A thin guard tube, 55 mm outside and 274 mm long, lines the hollow middle of a robot joint and keeps cables off the turning parts. It is held at one end only, by the piece I need from you. Over its inner 107 mm a 58 mm bore turns round it, and the two must never touch.

Datum is the outer face of a 4 mm steel lid, on the tube's axis. The lid has a 76.3 mm hole and four tapped M4 holes on an 87 mm circle. The tube's end stands 8 mm outside that face; the rest runs inward. Outside, a 2 mm thick hatch on the lid leaves 49.8 mm radius free, and from 10 to 28 mm off the lid an angled plug, which can be pulled, reaches in to 43 mm from the axis; inside, nothing is near for 100 mm. The tube must not slide or turn when cables drag on it. A fitter must be able to draw your piece off the tube from outside, so that a belt can pass over the tube's end. 400 a year.

Only 1.5 mm lies between tube and turning bore, so what matters is how straight the tube is held. The bore is 55.1 mm, a 0.1 mm slide fit. Over a length of 32 mm that lets the far end, 242 mm on, swing by 0.1 / 32 × 242 = 0.8 mm. A bare 8 mm flange would let it swing more than 3 mm, and it would rub.

So I turn a flange, 96 mm across and 8 mm thick, with a 24 mm neck of 76 mm diameter that passes through the lid and centres in its hole. Hollow bar in 6061 is light and needs little cutting. Four M4 screws hold the flange.

Two M4 set screws, 20 mm long, run in from the flange's rim at 60 and 120°, where a key reaches them from above. Loosen them, take out the four flange screws, pull the angled plug, which overlaps the flange by 5 mm, and the hub slides off outward.

The part in FreeCAD (millimetres):

```python
"""Lid hub. Carries the guard tube, which two set screws hold in it."""

import math
import FreeCAD as App
import Part
from FreeCAD import Vector


def polar(r, angle):
    return r * math.cos(math.radians(angle)), r * math.sin(math.radians(angle))


def ring(d, angles, first=0):
    """Spots on a bolt circle: so many evenly spaced from the first angle, or at the listed angles."""
    if isinstance(angles, int):
        angles = [360 * k / angles for k in range(angles)]
    return [polar(d / 2, first + a) for a in angles]


def turned(points):
    """Revolves a profile of (radius, height) about the z axis."""
    spots = [Vector(r, 0, z) for r, z in points]
    face = Part.Face(Part.makePolygon(spots + spots[:1]))
    return face.revolve(Vector(0, 0, 0), Vector(0, 0, 1), 360)


TUBE_4 = (55, 50)
HUB_FLANGE, HUB_NECK, HUB_LENGTH = (96, 8), 76, 24
HUB_BOLTS = ring(87, 4)
HUB_BOLT_CLEAR = 4.5
HUB_WALL = (HUB_FLANGE[0] - TUBE_4[0]) / 2
TUBE_4_SET = ring(HUB_FLANGE[0], (60, 120))
TUBE_4_SET_M = 4
BREAK = 0.5  # chamfer on turned edges


def stepped(outside, inside):
    """The profile of a turned piece from its outer and inner steps (d, from, to), with the ends chamfered."""
    def side(steps, way):
        points = [(d / 2, z) for d, z0, z1 in steps for z in (z0, z1)]
        (r0, z0), (r1, z1) = points[0], points[-1]
        return [(r0 - way * BREAK, z0), (r0, z0 + BREAK), *points[1:-1], (r1, z1 - BREAK), (r1 - way * BREAK, z1)]
    return side(outside, 1) + side(inside, -1)[::-1]


LID_HUB = ([(HUB_FLANGE[0], -HUB_FLANGE[1], 0), (HUB_NECK, 0, HUB_LENGTH)], [(TUBE_4[0] + 0.1, -HUB_FLANGE[1], HUB_LENGTH)])

hub = turned(stepped(*LID_HUB))

# Clearance holes through the flange
holes = [Part.makeCylinder(HUB_BOLT_CLEAR / 2, HUB_FLANGE[1], Vector(x, y, -HUB_FLANGE[1])) for x, y in HUB_BOLTS]

# Tapped holes for the set screws, from the rim through the wall
holes += [Part.makeCylinder(TUBE_4_SET_M / 2, HUB_WALL + 1, Vector(x, y, -HUB_FLANGE[1] / 2), Vector(-x, -y, 0))
          for x, y in TUBE_4_SET]

result = hub.cut(holes)
Part.show(result)
```
